The left shoe of a walking exoskeleton has a 4 mm stiffening plate and a foam layer cemented under it, and their common underside needs a walking surface. Measured from the back of the heel, that underside is flat to 200 mm, rises on a 294 mm radius to 276 mm and runs on straight to the toe; the sole is 290 mm long, 77 mm wide at 80 mm and 101 mm wide at 177 mm, and the plate bends upward behind 3.5 mm, where nothing may be stuck to it. It must grip a dry laboratory floor under a wearer of 700 N on one foot, raise the wearer as little as possible, and follow the plate and foam without peeling; two are needed a year.

Grip and a low build pull against each other, since thicker rubber wears longer but lifts the wearer. I take 1.5 mm soling rubber, which adds little height, and accept that it will need renewing; its wear is still to be tested. The heel sets the limit. The plate turns up there on a 9 mm outer radius, so at heel strike, with the toes 21° up, its bare metal clears the floor by (1.5 + 9) cos 21° − 9 = 0.8 mm while the rubber is new, and lands first once the rear edge is worn to 0.6 mm. The tread must be renewed before that edge is down to 1 mm, or the heel can slip. How far the edge squashes under the wearer is to be tested along with the wear; if the metal touches the floor even on new rubber, the heel needs a thicker tread.

It is one sheet, laser-cut to the sole's whole outline, so it bridges the joint between plate and foam and leaves no edge there to catch. The sheet is bent to the 294 mm radius ahead of 200 mm as it is cemented. Rubber this thin bends so easily that it hardly pulls at the cement under the toe.

At the heel it stops 3.5 mm short, where the plate turns up. The thickness is the same everywhere and there is no moulded pattern, so at two a year it needs no tool.

The part in CadQuery (millimetres):

```python
"""Left sole tread."""

import cadquery as cq
from math import cos, radians, sin

PRONG_Y = -6
HEEL_BEHIND = 68
BALL = 200
SHOE_LEN = 290
TREAD_T = 1.5
SOLE_PLATE_T = 4
TOE_SPRING_R = 290
TOE_SPRING = 15
SOLE_ARM_W = 58
SOLE_HEEL = (3.5, HEEL_BEHIND + PRONG_Y + SOLE_ARM_W / 2)
BUILD_UP = TREAD_T + SOLE_PLATE_T

SOLE_OUTLINE = [(0, 0), (23, 9), (37, 38), (39, 80), (42, 124), (51, 177), (49, 220), (35, 264), (10, 287), (-14, SHOE_LEN - 1), (-37, 270), (-51, 220), (-50, 177), (-39, 129), (-38, 80), (-37, 38), (-23, 9)]


def sole_outline():
    return cq.Workplane("XY").workplane(offset=-50).spline(SOLE_OUTLINE, periodic=True, makeWire=True)


def rocker(depth):
    """A block whose top lies so deep under the outsole; it rises with the toes."""
    r = TOE_SPRING_R + depth

    def on_arc(heading):
        a = radians(heading)
        return BALL + r * sin(a), BUILD_UP + TOE_SPRING_R - r * cos(a)

    toe = on_arc(TOE_SPRING)[0] + (SHOE_LEN - BALL) * cos(radians(TOE_SPRING))
    return (
        cq.Workplane("YZ")
        .moveTo(SOLE_HEEL[0], on_arc(0)[1])
        .lineTo(*on_arc(0))
        .threePointArc(on_arc(TOE_SPRING / 2), on_arc(TOE_SPRING))
        .polarLine(SHOE_LEN - BALL, TOE_SPRING)
        .lineTo(toe, 0)
        .lineTo(SOLE_HEEL[0], 0)
        .close()
        .extrude(SHOE_LEN / 2, both=True)
    )


def under_sole(plan, depth, thick):
    """A sheet, cut to a plan and laid to the rocker."""
    blank = rocker(depth).intersect(plan.extrude(100))
    top = blank.faces().filter(lambda f: f.normalAt().z > 0.9)
    sheets = [face.thicken(-thick) for face in top.vals()]
    return cq.Workplane(obj=sheets[0].fuse(*sheets[1:]))


result = under_sole(sole_outline(), SOLE_PLATE_T, TREAD_T).mirror("YZ")
```
